This is the swinging arm that carries the left drive wheel of a 3.6 kg floor robot and houses its gears. Take the motor's face and axis as datum. The motor is 24.4 mm in diameter and 31 long, with a 6.4 mm nose and two M3 screws 17 mm apart. Gears up to 33.3 mm across turn on 3 mm pins at 20.4 and 40.8 mm from its axis, and the wheel's axle at 61.2 mm, in a sealed 6 x 13 x 5 bearing; they fill the space from 3 to 19 mm beyond the face, and a screwed lid closes that side and holds the far ends of the pins and the axle.

The arm turns 25° about the motor's axis in two 3 mm thick saddles on the motor's side, bored 28.7 mm at 0.2 mm from the face and 28.15 mm at 27.5 mm. A spring, 30 mm above that axis and 18.5 mm beyond the face, pulls with 13 N parallel to the level arm. On the motor's side the wheel has a ring of 18.6 mm bore round the axle, ending 1.5 mm from the face. Peak wheel torque is 0.6 N m, in dust and hair; 100,000 a year.

Since the arm turns about the motor's axis, the motor can sit inside the pivot. A barrel of 28.5 mm surrounds it, 32 mm long. Its draft brings it down to about 27.9 mm at the far saddle, which the two bores allow for, so both ends run with 0.2 to 0.3 mm of play.

The gear case itself is the arm: a tub 20 mm deep with 2 mm walls, which clear the gears by about 0.7 mm. The pins press into bosses on its floor, so one moulding sets all the gear centres at that end. The first pin sits only 1.9 mm deep, so the lid must hold the pins' other ends. PA6 with 30% glass keeps those centres under the 0.6 N m peak, and injection moulding forms barrel, bosses and tub in one shot.

The bearing sits in a 17 mm boss that stands 4 mm proud. It reaches 2.5 mm into the wheel's ring. The gap of 0.8 mm a side between them slows hair and dust but doesn't stop them, so the bearing needs its own seals. A 3 mm thick horn at the tub's open edge takes the spring in a 2.5 mm hole. Screw bosses are cored from behind against sink marks.

CAD program (CadQuery, mm):

```python
"""Left wheel arm."""

import math
import cadquery as cq


def polar(r, degrees, centre=(0, 0)):
    return centre[0] + r * math.cos(math.radians(degrees)), centre[1] + r * math.sin(math.radians(degrees))


WALL = 2.0
DRAFT = 0.6
PLAY = 0.2
LEAD = 0.4  # lead-in chamfers
COVE = WALL / 2
SIDES = (1, -1)  # either side of the motor's axis
SMALL = 2.2
MOTOR_370 = (24.4, 31, 2, 7, 17, 3)
MOTOR_NOSE = 6.4
B686 = (6, 13, 5)
MODULE = 0.6
PINION = 14
GEAR = 54
STAGE = MODULE * (PINION + GEAR) / 2
ARM = 3 * STAGE
GEAR_Z = 3.0
GEAR_STEP = 5.5
CASE_DEEP, CASE_R, CASE_NOSE_R = 20.0, 19.5, 14.5
CASE_SCREWS = [(7.5, 15), (51, -17), (7.5, -15), (51, 17)]
PIN_SEAT = 2.97
PIN_Z = (0.9, 5.1)
BARREL_D = 29.0
BARREL_LONG = 32.0
HORN = 30.0


def discs(d, places, start, end, draft=0.0):
    """Round prisms from start to end, with their size at start."""
    return cq.Workplane(origin=(0, 0, start)).pushPoints(places).circle(d / 2).extrude(end - start, taper=draft)


def belt(z, *wheels):
    """The outline of a belt laid round circles (x, y, r), anticlockwise."""
    following = wheels[1:] + wheels[:1]
    runs = []
    for a, b in zip(wheels, following):
        runs.append(math.degrees(math.atan2(b[1] - a[1], b[0] - a[0]) - math.acos((a[2] - b[2]) / math.dist(a[:2], b[:2]))))
    outline = cq.Workplane(origin=(0, 0, z)).moveTo(*polar(wheels[0][2], runs[-1], wheels[0]))
    for k, (a, b) in enumerate(zip(wheels, following)):
        turn = (runs[k] - runs[k - 1]) % 360
        outline = outline.threePointArc(polar(a[2], runs[k - 1] + turn / 2, a), polar(a[2], runs[k], a))
        outline = outline.lineTo(*polar(b[2], runs[k], b))
    return outline.close()


def seat(d, place, mouth, floor, lead=LEAD):
    """A bore with a lead-in chamfer at its mouth."""
    way = 1 if floor > mouth else -1
    cone = cq.Solid.makeCone(d / 2 + lead, d / 2 - 0.1, lead + 0.1, cq.Vector(*place, mouth), cq.Vector(0, 0, way))
    return discs(d, [place], mouth, floor).union(cq.Workplane(obj=cone))


def case_outline(inset=0.0):
    return belt(
        CASE_DEEP,
        (0, 0, CASE_NOSE_R - inset),
        (STAGE, 0, CASE_R - inset),
        (ARM, 0, CASE_R - inset),
        (STAGE, 0, CASE_R - inset),
    )


def case_tub():
    """The tub, with the motor's seat, the screw bosses and the seats of both gear pins."""
    tub = case_outline().extrude(-CASE_DEEP, taper=DRAFT)
    tub = tub.union(discs(5.4, CASE_SCREWS[::2], CASE_DEEP, 0, DRAFT))

    # the screw bosses widen towards the floor
    cavity = (
        case_outline(WALL)
        .extrude(WALL - CASE_DEEP, taper=DRAFT)
        .cut(discs(5, CASE_SCREWS, CASE_DEEP, WALL, -DRAFT))
        .faces("<Z")
        .edges()
        .fillet(COVE)
    )
    tub = tub.cut(cavity)
    tub = tub.cut(discs(round(0.8 * SMALL, 1), CASE_SCREWS, CASE_DEEP, CASE_DEEP - 9.5, DRAFT))
    tub = tub.cut(discs(1.8, CASE_SCREWS, 0, 9, DRAFT))

    tub = tub.cut(discs(MOTOR_NOSE + 0.1, [(0, 0)], 0, WALL))
    tub = tub.cut(discs(MOTOR_370[5] + 0.2, [(0, s * MOTOR_370[4] / 2) for s in SIDES], 0, WALL))

    for k, draft in enumerate((0, DRAFT)):
        pin = ((k + 1) * STAGE, 0)
        top = GEAR_Z + k * GEAR_STEP - PLAY
        tub = tub.union(discs(6, [pin], WALL, top, draft))
        tub = tub.cut(seat(PIN_SEAT, pin, top, PIN_Z[k], lead=0.3))
    return tub


def make_right_wheel_arm():
    """The gear case is the arm. It swings on the barrel round its motor, and the spring pulls on its horn."""
    horn = belt(CASE_DEEP, (0, -HORN, 4), (0, -11, 7)).extrude(-3).cut(case_outline(1).extrude(-3))
    arm = case_tub().union(horn)
    arm = arm.cut(discs(2.5, [(0, -HORN)], CASE_DEEP, CASE_DEEP - 3))

    barrel = discs(BARREL_D - 0.5, [(0, 0)], 0, -BARREL_LONG, DRAFT).cut(
        discs(MOTOR_370[0] + 0.2, [(0, 0)], 0, -BARREL_LONG, -DRAFT)
    )
    arm = arm.union(barrel)

    arm = arm.union(discs(B686[1] + 4, [(ARM, 0)], 0, -4, DRAFT))
    arm = arm.cut(seat(B686[1] - 0.05, (ARM, 0), -4, 1))
    return arm.cut(discs(B686[1] - 2.5, [(ARM, 0)], 1, WALL))


result = make_right_wheel_arm().mirror("XZ")
```
